Through this cover the user watches a centrifuge rotor, and it must stop a 3.4 g tube thrown at 36 m/s; tubes reach 50 mm from the rotor axis and 106 mm over the bench. It turns on a 3 mm pin, 73 mm behind the axis and 48.5 high, between ears 42.5 mm apart, and should rest open just past upright against the housing's rear face, 69.5 mm behind the axis. Shut, it sits on a ledge curved to a 265 mm radius (crest 56 high, 8 forward), and its front enters a gutter with an outer wall of 75 mm radius about a point 1.8 forward and a floor 35.7 high that rises 29° rearward, where two sprung hooks, 5 mm wide and 20 to each side, reach out to radius 75.9 between 41.7 and 45.6 high, ramped back above 42.1 at 60° to the level, and must hold 5 N; 20,000 a year, wiped with ethanol.

Sight and impact together point to polycarbonate, moulded in a polished tool. The tube brings at most 0.5 x 0.0034 x 36² = 2.2 J, to be proved by test on the 2.2 mm wall. The dome's inside radius is 72.5 mm about a point 45.3 mm up the axis. It clears the tubes and their caps, which are highest only 27 mm out, by about 6 mm.

The front lip keeps about 0.8 mm from the gutter's wall at the front and leans in by 3°, so that it swings out freely. Two half-round windows take the hooks. Their flat lower edges lie at 41.3 mm, 0.4 mm under the hooks. Sloped lead-ins below them push the hooks aside as the lid shuts.

Two lugs 11 mm wide turn on the pin in 3.2 mm holes, with ribs up to the dome. Their heels reach 12 mm behind the pin and meet the housing at 96°, where the lid's weight keeps it open. Slides form the windows and the pin holes.

CAD program (CadQuery, mm):

```python
"""Lid. Drawn shut."""

from math import cos, radians, sin, tan
import cadquery as cq

WALL = 2.2
DRAFT = 1
LEDGE_Y, LEDGE_Z, LEDGE_R = -8, 56, 265
GUTTER_Y, GUTTER_R, GUTTER_Z, GUTTER_SLOPE = -76.8, 75, 35.7, 29
HOOK_X = 20
WINDOW_W = 6.5
DOME_R, DOME_Z, DOME_ANGLE, DOME_FOOT = 74.7, 45.3, 25, (78.5, 42)
LID_BORE, CATCH_Z, CATCH_R = (74.1, 35), 41.3, 5.2
LIP_GAP, LIP_DRAFT, LIP_LIFT, LIP_LEAD_Z = 0.8, 3, 0.5, 39.7  # the lip leans in, to swing clear of the gutter's wall
HINGE_Y, HINGE_Z, OPEN = 73, 48.5, 96
LID_REAR_Y, LID_REAR_LEAN, LID_REAR_R = 69, 2, 12  # rear flat and its blend
PIN_D = 3
LUG_R = 3.5
LUG_X = 10
LUG_W = 11
HEEL = 12
HOOK_R = 75.9
HOOK_RAMP = 60


def flat(y, lean):
    """A rear face that stands on the floor at y and leans forward; its normal points back."""
    return cq.Plane(origin=(0, y, 0), xDir=(-1, 0, 0), normal=(0, cos(radians(lean)), sin(radians(lean))))


def slope(y, z, angle):
    """A plane through (0, y, z) that rises toward the rear."""
    return cq.Plane(origin=(0, y, z), xDir=(1, 0, 0), normal=(0, -sin(radians(angle)), cos(radians(angle))))


GUTTER_FLOOR = slope(GUTTER_Y, GUTTER_Z, GUTTER_SLOPE)


def under_ledge():
    return cq.Workplane("YZ", origin=(-150, LEDGE_Y, LEDGE_Z - LEDGE_R)).circle(LEDGE_R).extrude(300)


def gutter(gap=0, draft=DRAFT, lift=0):
    """The housing's gutter or, with a gap, the lid's lip that goes into it."""
    flare = 15 * tan(radians(draft))
    form = cq.Solid.makeCone(
        GUTTER_R - gap - flare, GUTTER_R - gap + flare, 30, pnt=cq.Vector(0, GUTTER_Y + GUTTER_R, 30)
    )
    above_floor = cq.Workplane(GUTTER_FLOOR).workplane(offset=lift).rect(400, 400).extrude(100)
    return cq.Workplane(obj=form).intersect(above_floor)


def dome(inset):
    radius = DOME_R - inset
    foot = DOME_FOOT[0] - inset

    def crown(angle):
        return (radius * cos(radians(angle)), DOME_Z + radius * sin(radians(angle)))

    behind = cq.Workplane(flat(LID_REAR_Y, LID_REAR_LEAN)).workplane(offset=-inset).rect(300, 300).extrude(100)
    return (
        cq.Workplane("XZ")
        .moveTo(0, DOME_Z + radius)
        .threePointArc(crown((90 + DOME_ANGLE) / 2), crown(DOME_ANGLE))
        .tangentArcPoint((foot, DOME_FOOT[1]), relative=False)
        .lineTo(foot, LID_BORE[1])
        .lineTo(0, LID_BORE[1])
        .close()
        .revolve(360, (0, 0, 0), (0, 1, 0))
        .cut(behind)
        .faces(">Y")
        .edges("not <Z")
        .fillet(LID_REAR_R - inset)
    )


def catches(length):
    windows = cq.Workplane("XZ", origin=(0, -68, 0))
    for x in (HOOK_X, -HOOK_X):
        windows = (
            windows.moveTo(x + CATCH_R, CATCH_Z)
            .threePointArc((x, CATCH_Z + CATCH_R), (x - CATCH_R, CATCH_Z))
            .close()
        )
    return windows.extrude(length)


bore = cq.Solid.makeCone(LID_BORE[0], LID_BORE[0] - 2, 90, pnt=cq.Vector(0, 0, LID_BORE[1]))
room = dome(WALL).intersect(cq.Workplane(obj=bore))

# under the catches, to meet the hooks' ramps
ramp = cq.Solid.makeCone(
    LID_BORE[0] - 0.1 + 3 / tan(radians(HOOK_RAMP)),
    LID_BORE[0] - 0.1 - 1 / tan(radians(HOOK_RAMP)),
    4,
    pnt=cq.Vector(0, 0, LIP_LEAD_Z - 3),
)
lead_ins = cq.Workplane(obj=ramp).intersect(
    cq.Workplane("XY", origin=(0, -HOOK_R, CATCH_Z))
    .pushPoints([(HOOK_X, 0), (-HOOK_X, 0)])
    .box(WINDOW_W, 20, 20)
)

lid = dome(0)

# Ribbed lugs whose heels meet the housing when the lid is open
lug = (
    cq.Sketch()
    .circle(LUG_R)
    .polygon([(-7, -LUG_R), (0, -LUG_R), (0, LUG_R), (-7, 1.8), (-7, -LUG_R)])
    .polygon(
        [
            (0, -LUG_R),
            (HEEL, HEEL * tan(radians(OPEN - 90 + DRAFT)) - LUG_R),
            (HEEL, 0),
            (0, LUG_R),
            (0, -LUG_R),
        ]
    )
    .circle(PIN_D / 2 + 0.1, mode="s")
    .clean()
)
for x in (LUG_X, -LUG_X - LUG_W):
    lid = lid.union(cq.Workplane("YZ", origin=(x, HINGE_Y, HINGE_Z)).placeSketch(lug).extrude(LUG_W))
for x in (LUG_X + 2, LUG_X + LUG_W - 2, -LUG_X - 2, 2 - LUG_X - LUG_W):
    rib = cq.Workplane("XY")
    for z, y, (width, depth) in ((HINGE_Z + 2, HINGE_Y + 1, (2.2, 8.5)), (HINGE_Z + 20, HINGE_Y - 6, (1.7, 2))):
        rib = rib.copyWorkplane(cq.Workplane("XY", origin=(x, y - depth / 2, z))).rect(width, depth)
    lid = lid.union(rib.loft())

lid = lid.cut(under_ledge().cut(gutter(LIP_GAP, LIP_DRAFT, LIP_LIFT)))
lid = lid.cut(room).cut(catches(10))
lid = lid.cut(lead_ins)

result = lid
```
